Locker doors turn on short vertical pins that thieves can see and reach. Each pin joins three knuckles in a stack 56 mm long.

- All bores are 4.8 mm; the knuckles are 7.8 mm across outside, and nothing should stand out beyond that.
- The top and bottom knuckles, 14 mm long, belong to the frame. The middle one, 27 mm long, turns with the door.
- The pin must stay still in the top knuckle and let the middle one turn.
- It must neither drop out nor be drawn out of a locked door.
- Side load: up to 210 N from the door.
- It goes in from one end, on the bench, before painting.
- Damp indoor air.
- 32,000 a year.

Strength is not the difficulty: 210 N over two shear planes of a 4.5 mm pin is about 7 MPa. Retention is, so I choose a soft cold-heading steel, C10C, which can be formed after the pin is in place. It is cut from wire, knurled and zinc plated against damp.

The shank is 4.5 mm, 0.3 mm under the bore, so the door turns easily. The top 10 mm is knurled to 4.9 mm, 0.1 mm over the bore, and grips the top knuckle. That length stays within the 14 mm knuckle and clear of the moving one. A 0.5 mm taper leads the knurl in.

Both ends are then spun over to 6 mm across and 0.8 mm high. They are wider than the 4.8 mm bore, so the pin can leave neither way, yet they stay inside the knuckle's 7.8 mm outline. Finished length is 57.6 mm.

CAD program (CadQuery, mm):

```python
"""Hinge pin."""

import cadquery as cq

HINGE_L = 56
PIN_D = 4.5
KNURL_D = 4.9
KNURL_L = 10
PIN_POINT = 0.5
SPUN_D, SPUN_H, SPUN_RIM = 6, 0.8, 0.3  # the pin's ends, spun over the knuckles


def pin_profile(end):
    """Half section of the shank, from -end to end."""
    r, knurl = PIN_D / 2, HINGE_L / 2 - KNURL_L
    return [(0, -end), (r, -end), (r, knurl - PIN_POINT), (KNURL_D / 2, knurl), (KNURL_D / 2, end), (0, end)]


end = HINGE_L / 2
crown = [(0, 0), (SPUN_D / 2, 0), (SPUN_D / 2, SPUN_RIM), (PIN_D / 2 - PIN_POINT, SPUN_H), (0, SPUN_H)]
spun_end = (
    cq.Workplane("XZ", origin=(0, 0, end))
    .polyline(crown)
    .close()
    .revolve(360, (0, 0, 0), (0, 1, 0))
)
pin = (
    cq.Workplane("XZ")
    .polyline(pin_profile(end))
    .close()
    .revolve(360, (0, 0, 0), (0, 1, 0))
    .union(spun_end)
    .union(spun_end.mirror("XY"))
)

result = pin
```
